A laser scanner with its steel guard sits above a robot's plastic roof, but the roof must not carry it. Two uprights, 72 mm apart across the machine, join the guard to the frame.

1. Below: a 5 mm steel plate on the frame. Take its underside as height 0.
2. Above: the guard's 3 mm foot plate, underside at 109.9, held by an M5 screw from above. It comes off for service.
3. Between them each upright passes a 20 mm hole in the roof and a 14 mm hole in a trim piece, and must touch neither, though the plastic varies by a millimetre or so.
4. A sideways knock of 100 N can hit the guard's top, 87 mm above the foot plate's underside.

Quantity: 300 a year.

A 10 mm round bar leaves 2 mm all round in the tighter hole, enough for the plastic's scatter. The knock then decides whether 10 mm is strong enough. It acts 192 mm above the lower plate's top and is shared by two bars: 100 × 192 / 2 = 9.6 Nm each. With W = 98 mm³ that's 98 MPa, against 235 for S235. The pair would start to bend at about 240 N.

The length is 109 mm. The foot stands inside the 5 mm plate, 0.9 mm above its underside, and is welded there; the top face seats the guard.

The bar is faced and chamfered by 0.5 mm at both ends. Only the top is tapped, M5 and 12.5 mm deep. It's coated with the frame after welding.

The part in FreeCAD (millimetres):

```python
"""Pillar. z = 0 is its foot, 0.9 above the lower plate's underside."""

import math
import FreeCAD as App
import Part
from FreeCAD import Vector

PITCH = {3: 0.5, 4: 0.7, 5: 0.8, 6: 1, 8: 1.25, 12: 1, 19: 1, 22: 1.5}
PEDESTAL_Z = 891
TUBE = 25
RAIL_Y = 328
HOOP_FOOT = 134
HOOP_LEG = 545
HOOP_SLOPE = 33
HOOP_FLAT = 190
HOOP_H = HOOP_LEG + (RAIL_Y - HOOP_FLAT) * math.tan(math.radians(HOOP_SLOPE))
MAST_Z = HOOP_FOOT + HOOP_H + TUBE / 2
PILLAR_D, PILLAR_L = 10, round(PEDESTAL_Z - MAST_Z - 1)


def bar(d, length, edge=0.5):
    rod = Part.makeCylinder(d / 2, length)
    return rod.makeChamfer(edge, [e for e in rod.Edges if isinstance(e.Curve, Part.Circle)])


def tapped(piece, d, *ends):
    """A turned piece with blind threads on its axis; ends are (z, way)."""
    for z, way in ends:
        thread = Part.makeCylinder(d / 2, 2.5 * d, Vector(0, 0, z), Vector(0, 0, way))
        core = Part.makeCylinder((d - PITCH[d]) / 2, 3 * d, Vector(0, 0, z), Vector(0, 0, way))
        piece = piece.cut(thread).cut(core)
    return piece


result = tapped(bar(PILLAR_D, PILLAR_L), 5, (PILLAR_L, -1))
Part.show(result)
```
